A walking toy's right leg is a hollow shell in two halves. Design the half that faces the body.

Datum: the hip axis in the plane where the halves meet; w toward the body, y backward.

- Torso wall: w = 8.3 to 9.9, with a 10.2 mm bore in which the leg swings 12 degrees each way.
- A 5 mm steel shaft lies on the axis.
- A crank inside the torso must turn with the leg. Its socket is 9.3 mm round with flats 8.1 apart, w = 10.2 to 15.2.
- Two link hubs, 5 mm across, come from the torso's side and stand still at y = ±6.2, 8.2 mm below the axis. They start at w = 7.3. Their links, 4 mm thick, hang down inside the leg, centred on the plane where the halves meet.
- A motor lead's plug, 4.8 x 3.4 mm, passes into the leg.
- An ankle pivot, 6.4 mm across, is fixed at y = 5, 55 mm below the axis. Its cap, 17.4 mm across, seats there at w = 25.2, tilted 7 degrees.
- The shoe stands inside the shin, up to w = 21.3 at the ankle, and stays level while the leg swings. Its toe and heel stick out before and behind.
- The swing must be limited. 20 N low on the leg makes 1.38 N m at the limit.
- Outward pull at the hip: 70 N.
- Yearly need: 200,000.

The leg needs a bearing, a drive for the crank and a stop, all on the side toward the torso. One ABS moulding gives all three, with a shell of 1.5 mm.

Its flat face at w = 7.3 leaves 1 mm to the torso. A 10 mm hub passes through the wall, and a collar, 12.4 mm at its foot, ends 0.3 mm short of it to take side thrust. The hub ends in a seat of 9.2 mm with flats 8 mm apart. The crank is cemented there and holds the leg in. 70 N over about 129 mm² of cement is 0.54 N/mm².

The link hubs come through a curved window, 5.4 mm wide, centred on the hip. Its ends meet them at 12 degrees, so the window is also the stop. 1.38 N m at a radius of 10.3 mm is about 134 N. The plug goes through the same window.

Two screws enter wells in the shin, and a boss beside the hip takes a third from the other half. Another boss holds the ankle pivot.

The model, in CadQuery:

```python
"""Right leg inner. Origin: on the floor, in the plane where the halves meet, 75 mm below the hip axis; x runs toward the body (the brief's w), y backward, z up."""

import math
import cadquery as cq

DRAFT, RIB_DRAFT, RIM_DRAFT = 1, 0.6, 2
RIB = 1.2
LEAD_IN = 0.3


def tan(degrees):
    return math.tan(math.radians(degrees))


def polar(r, degrees, about=(0, 0)):
    return about[0] + r * math.cos(math.radians(degrees)), about[1] + r * math.sin(math.radians(degrees))


def level(w):
    """The sketch plane at x = w; its axes run along y and z."""
    return cq.Workplane("YZ", origin=(w, 0, 0))


def oblong(u0, u1, v0, v1):
    return [(u0, v0), (u1, v0), (u1, v1), (u0, v1)]


def inset(outline, by):
    """The outline moved inward all round; corner radii follow."""
    ring = [cq.Vector(*p[:2]) for p in outline]
    turn = math.copysign(1, sum(a.cross(b).z for a, b in zip(ring, ring[1:] + ring[:1])))
    out = []
    for p, a, b, c in zip(outline, ring[-1:] + ring[:-1], ring, ring[1:] + ring[:1]):
        n1, n2 = (cq.Vector(-d.y, d.x).normalized() * turn for d in (b - a, c - b))
        q = b + (n1 + n2) * (by / (1 + n1.dot(n2)))
        bend = math.copysign(1, n1.cross(n2).z * turn)
        out.append((q.x, q.y, max(p[2] - bend * by, 0.2)) if len(p) > 2 and p[2] else (q.x, q.y))
    return out


def contour(plane, outline):
    """Straight lines through the corners (u, v) or (u, v, radius)."""
    ring = [cq.Vector(*p[:2]) for p in outline]
    ends = []
    for p, a, b, c in zip(outline, ring[-1:] + ring[:-1], ring, ring[1:] + ring[:1]):
        r, back, on = p[2] if len(p) > 2 else 0, (a - b).normalized(), (c - b).normalized()
        half = back.getAngle(on) / 2
        ends.append((b + back * (r / math.tan(half)), b + (back + on).normalized() * (r / math.sin(half) - r), b + on * (r / math.tan(half))))
    path = plane.moveTo(ends[-1][2].x, ends[-1][2].y)
    for a, m, b in ends:
        path = path.lineTo(a.x, a.y)
        if (a - b).Length > 1e-6:
            path = path.threePointArc((m.x, m.y), (b.x, b.y))
    return path.close()


def prism(outline, w0, w1, draft=DRAFT):
    """The outline, true at w0, drawn to w1; it narrows on the way by the draft, or widens if that is negative."""
    far = inset(outline, abs(w1 - w0) * tan(draft))
    return cq.Solid.makeLoft([contour(level(w0), outline).val(), contour(level(w1), far).val()], True)


def peg(at, d, w0, w1, draft=RIB_DRAFT):
    """A round boss or hole, d across at w0; it narrows toward w1 by the draft, or widens if that is negative."""
    base = cq.Plane((w0, *at), (0, 0.6, 0.8), (w1 - w0, 0, 0))
    high = abs(w1 - w0)
    solid = cq.Solid.makeCone(d / 2, d / 2 - high * tan(draft), high) if draft else cq.Solid.makeCylinder(d / 2, high)
    return solid.moved(cq.Location(base))


def distances(points):
    """How far along the points each one lies."""
    run = [0]
    for p, q in zip(points, points[1:]):
        run.append(run[-1] + math.dist(p, q))
    return run


def quarter(a, b, n, steps):
    """Evenly spaced points of a quarter oval from (a, 0) to (0, b), leaning in by the rim's draft. n: 2 an ellipse, 3 full."""
    lean = tan(RIM_DRAFT) * b
    turns = [k * math.pi / 400 for k in range(201)]
    fine = [((a - lean * (s := math.sin(t) ** (2 / n))) * abs(math.cos(t)) ** (2 / n), b * s) for t in turns]
    run = distances(fine)
    points, i = [], 0
    for k in range(steps):
        s = run[-1] * k / steps
        while run[i + 1] <= s:
            i += 1
        points.append(tuple(p + (q - p) * (s - run[i]) / (run[i + 1] - run[i]) for p, q in zip(fine[i], fine[i + 1])))
    return points + [(0, b)]


def pillow(outline, centre, depth, n, by=0.0):
    """A cushion that swells from the outline to its depth over the centre; by moves its skin inward. It starts 1 below the parting."""
    rim = inset(outline, by)
    r = sum(math.dist(p, centre) for p in rim) / len(rim)
    run = distances(outline + outline[:1])
    levels = quarter(r, depth - by + 1, n, 50)
    wires = []
    for s, w in [*levels[:50:5], levels[49]]:
        points = [(centre[0] + (u - centre[0]) * s / r, centre[1] + (v - centre[1]) * s / r) for u, v in rim]
        wires.append(level(w - 1).spline(points, periodic=True, parameters=run, makeWire=True).val())
    return cq.Solid.makeLoft(wires)


def drum(rows, n0, n1, by=0.0):
    """A smooth body through half ovals (station, from, to, depth), n0 full at from and n1 at to; by moves its skin inward. Its ends have draft."""
    wires, last = [], len(rows) - 1
    for k, (station, *sizes) in enumerate(rows):
        a, b, inward = rows[max(k - 1, 0)], rows[min(k + 1, last)], 1 - 2 * k / last
        slopes = [(b[i] - a[i]) / (b[0] - a[0]) for i in (1, 2, 3)]
        lo, hi, depth = (size + by * (way * math.hypot(1, m) + m * inward) for size, m, way in zip(sizes, slopes, (1, -1, -1)))
        arc = [(-t, w) for t, w in quarter((hi - lo) / 2, depth + 1, n0, 7)] + quarter((hi - lo) / 2, depth + 1, n1, 7)[-2::-1]
        points = [cq.Vector(w - 1, (lo + hi) / 2 + t, station + inward * (by + (w - 1) * tan(DRAFT))) for t, w in arc]
        wires.append(cq.Wire.assembleEdges([cq.Edge.makeSpline(points, parameters=list(range(len(points)))), cq.Edge.makeLine(points[-1], points[0])]))
    return cq.Solid.makeLoft(wires)


def rib(u0, u1, v0, v1, w0=-2):
    """A rib that stands from w0 to the shell's wall, and thickens toward it."""
    return prism(oblong(u0, u1, v0, v1), w0, 45, -RIB_DRAFT)


def keyed(at, d, across, w0, w1):
    """A slim taper with two flats, which carries torque."""
    flats = prism(oblong(at[0] - across / 2, at[0] + across / 2, at[1] - d, at[1] + d), w0, w1, RIB_DRAFT)
    return peg(at, d, w0, w1).intersect(flats)


def mouth(at, d, w, into, wide=LEAD_IN):
    """The chamfer that leads into a hole, which starts at w and runs the way into (1 or -1)."""
    return peg(at, d + 2 * wide + 0.2, w - into * 0.1, w + into * (wide + 0.2), 45)


LARGE = dict(d=2.3, length=8, head=4.4, pilot=1.9, boss=4.8, well=5, floor=1.4)
SMALL = dict(d=2, length=6, head=3.8, pilot=1.65, boss=4.2, well=4.4, floor=1.2)
SPIGOT = 1  # each boss enters the other half so far, and locates it
PLAY, GLUE = 0.2, 0.1


def tie(at, wide, degrees, long=7, w0=-2):
    """A web that joins a boss fully to the wall that it stands near."""
    return prism([polar(way * wide / 2, degrees + 90, polar(far, degrees, at)) for far, way in ((0, 1), (0, -1), (long, -1), (long, 1))], w0, 45, -RIB_DRAFT)


BLEND = 0.9
HIP_Z, LEG_X, HIP_SWING = 75, 35, 12
HIP_WALL = (25.1, 26.7)
HUB_D = 10
HIP_SHAFT_D = 5
LINK_Y, LINK_Z = 6.2, 66.8  # the torso stands on a link shaft before and one behind the hips
CRANK_SEAT = 9.2
CRANK_FLATS = 8
CRANK_HUB_X = (19.8, 24.8)
LEG_WALL = 1.5
ANKLE = (5, 20)
SHIN = [(2, -20.8, 33, 24.3), (12, -22, 33, 24.8), (20, -21.7, 32.5, 24.5), (28, -19.8, 30.5, 23.1), (36, -17, 26.8, 20.3), (43, -13.8, 22.3, 17.3), (49, -10.4, 17.6, 14.2), (54, -7.2, 13.3, 11)]
THIGH = [(43, -10.6, 16.8, 14.2), (49, -10.8, 16.8, 14.4), (55, -11, 16.3, 14.4), (60, -10.8, 15, 14.2), (65, -10.1, 12.5, 13), (70, -7, 9.5, 10.5)]
SHIN_FULL, THIGH_FULL = (2.4, 2.7), (2.6, 2.6)
HIP_LUG = [(0.5, 83), (9.5, 80), (13.2, 72), (11.5, 64.5), (0, 60.5), (-10.6, 63.5), (-13.2, 72), (-9.5, 80)]
HIP_LUG_AT, HIP_LUG_DEPTH, HIP_FACE = (0, 72), 14, 7.3
THIGH_BEVEL = [(HIP_FACE, 95), (HIP_FACE, 60.3, 1), (20, 51.6), (35, 51.6), (35, 95)]
ARCH = [(-40, 39.4), (-19.2, 31.3, 10), (-9.4, 22.7, 22), (-1.2, 5.8, 1.5), (9, 6.5, 5), (15, 17, 15), (20.3, 39.8, 10), (45, 48.7), (45, -5), (-40, -5)]
CUFF_BAND = [(-40, 52), (-14.5, 40.3, 14), (-6, 29.5, 14), (-4, 10, 4), (11, 10.3, 5), (13.6, 24, 10), (19.5, 44, 6), (45, 52), (45, -8), (-40, -8)]
CUFF_PROUD = 0.9
CAP_D = 17.4
CAP_TILT = 7
CAP_SEAT = 25.2
CAP_PIN = 5.6
ANKLE_BOSS_X = 21.6
HIP_SCREW, SHIN_SCREWS = (-9, 74.9), [(-11.8, 36.9), (17.5, 42.5)]
HIP_BOSS = 8.4
LINK_THICK = 4
LINK_HUB = 5
LINK_GUIDE_Z = 56


def leg_body(by):
    whole = drum(SHIN, *SHIN_FULL, by).fuse(drum(THIGH, *THIGH_FULL, by)).fuse(pillow(HIP_LUG, HIP_LUG_AT, HIP_LUG_DEPTH, 2.6, by))
    bevel = contour(cq.Workplane("XZ", origin=(0, 30, 0)), inset(THIGH_BEVEL, -by)).extrude(60)
    return whole.cut(bevel.val())


def cuff():
    """The proud band round the shoe's opening. Its edges are rounded, all but those along the parting."""
    band = cq.Workplane(obj=drum(SHIN, *SHIN_FULL, -CUFF_PROUD)).intersect(prism(CUFF_BAND, -2, 32))
    face = max(band.faces().vals(), key=lambda f: f.Area())
    return band.newObject([edge for edge in face.Edges() if edge.Center().x > 0]).fillet(BLEND)


def hip_boss():
    """The hip shaft's bearing, with webs to the screw's boss and to the wall."""
    at = (0, HIP_Z)
    return [peg(at, HIP_BOSS, 0.1, 20, -RIB_DRAFT), tie(at, 3, 180, w0=0.3), *(tie(at, RIB, degrees, 15, 0.3) for degrees in (20, 90))]


def link_window():
    """Both links' hubs and the motor's plug pass here. Its ends stop the leg at both ends of its swing."""
    hip = (0, HIP_Z)
    reach = math.dist((-LINK_Y, LINK_Z), hip)
    turn = math.degrees(math.asin(LINK_Y / reach) - (PLAY - 0.02) / reach) + HIP_SWING
    wires = []
    for w in (HIP_FACE, -1):
        r = LINK_HUB / 2 + PLAY + (HIP_FACE - w) * tan(RIB_DRAFT)
        slot = (
            level(w)
            .moveTo(*polar(reach - r, -90 - turn, hip))
            .threePointArc(polar(reach - r, -90, hip), polar(reach - r, turn - 90, hip))
            .threePointArc(polar(r, turn, polar(reach, turn - 90, hip)), polar(reach + r, turn - 90, hip))
            .threePointArc(polar(reach + r, -90, hip), polar(reach + r, -90 - turn, hip))
            .threePointArc(polar(r, 180 - turn, polar(reach, -90 - turn, hip)), polar(reach - r, -90 - turn, hip))
            .close()
        )
        wires.append(slot.val())
    return cq.Solid.makeLoft(wires, True)


hip, tip = (0, HIP_Z), LEG_X - CRANK_HUB_X[0]
guides = [rib(y0, y1, LINK_GUIDE_Z, LINK_GUIDE_Z + RIB, LINK_THICK / 2 + PLAY) for y0, y1 in ((-20, -3), (5, 20))]  # beside the links; the leads run between them
inside = [
    *(peg(at, SMALL["well"] + 2 * RIB, -2, 45, -RIB_DRAFT) for at in SHIN_SCREWS),
    tie(SHIN_SCREWS[1], 5, 35),
    peg(HIP_SCREW, LARGE["boss"], -2, 45, -RIB_DRAFT),
    *hip_boss(),
    *guides,
    peg(ANKLE, 9.6, ANKLE_BOSS_X, 30, -DRAFT),
]

# all that lies above the ankle cap's tilted seat
above_cap = cq.Workplane(cq.Plane((CAP_SEAT, *ANKLE), (0, 1, 0), (1, 0, tan(CAP_TILT)))).rect(60, 60).extrude(20).val()

leg = (
    cq.Workplane(obj=leg_body(0))
    .union(cuff())
    .union(peg(ANKLE, CAP_D - 0.6, 21, 31).cut(above_cap))
    .cut(leg_body(LEG_WALL).cut(*inside))
    .cut(cq.Workplane("YZ").rect(600, 600).extrude(-100))
    .cut(prism(ARCH, -3, 32))  # the opening in which the shoe rocks
    .cut(link_window())
)

# ankle bore
leg = (
    leg.cut(peg(ANKLE, CAP_D + 0.2, 22, 33, -DRAFT).intersect(above_cap))
    .cut(peg(ANKLE, CAP_PIN + 0.8 + GLUE, ANKLE_BOSS_X - 1, 33, -RIB_DRAFT))
)

# hip hub; by the crank's seat the leg turns its crank
leg = (
    leg.union(peg(hip, HUB_D + 2.6, HIP_FACE - 0.5, LEG_X - HIP_WALL[1] - 0.3, 10))  # thrust collar
    .union(peg(hip, HUB_D, HIP_FACE, LEG_X - CRANK_HUB_X[1]))
    .union(keyed(hip, CRANK_SEAT, CRANK_FLATS, LEG_X - CRANK_HUB_X[1] - 1, tip))
    .cut(peg(hip, HIP_SHAFT_D + 0.45, 0, 20))
    .cut(mouth(hip, HIP_SHAFT_D + 0.15, tip, -1))
)

# the screws' wells, their clearance holes and the sockets for the other half's bosses
for at in SHIN_SCREWS:
    leg = (
        leg.cut(peg(at, SMALL["well"], SPIGOT + SMALL["floor"], 50, -RIB_DRAFT))
        .cut(peg(at, SMALL["d"] + PLAY, -3, 10, 0))
        .cut(peg(at, SMALL["boss"] + 0.1, -3, SPIGOT, 0))
    )

# the hip boss's end beyond the parting, and its pilot hole
result = (
    leg.union(peg(HIP_SCREW, LARGE["boss"] - 0.1, -SPIGOT, 2, 0))
    .cut(peg(HIP_SCREW, LARGE["pilot"], -SPIGOT, HIP_FACE - 1.2))
)
```
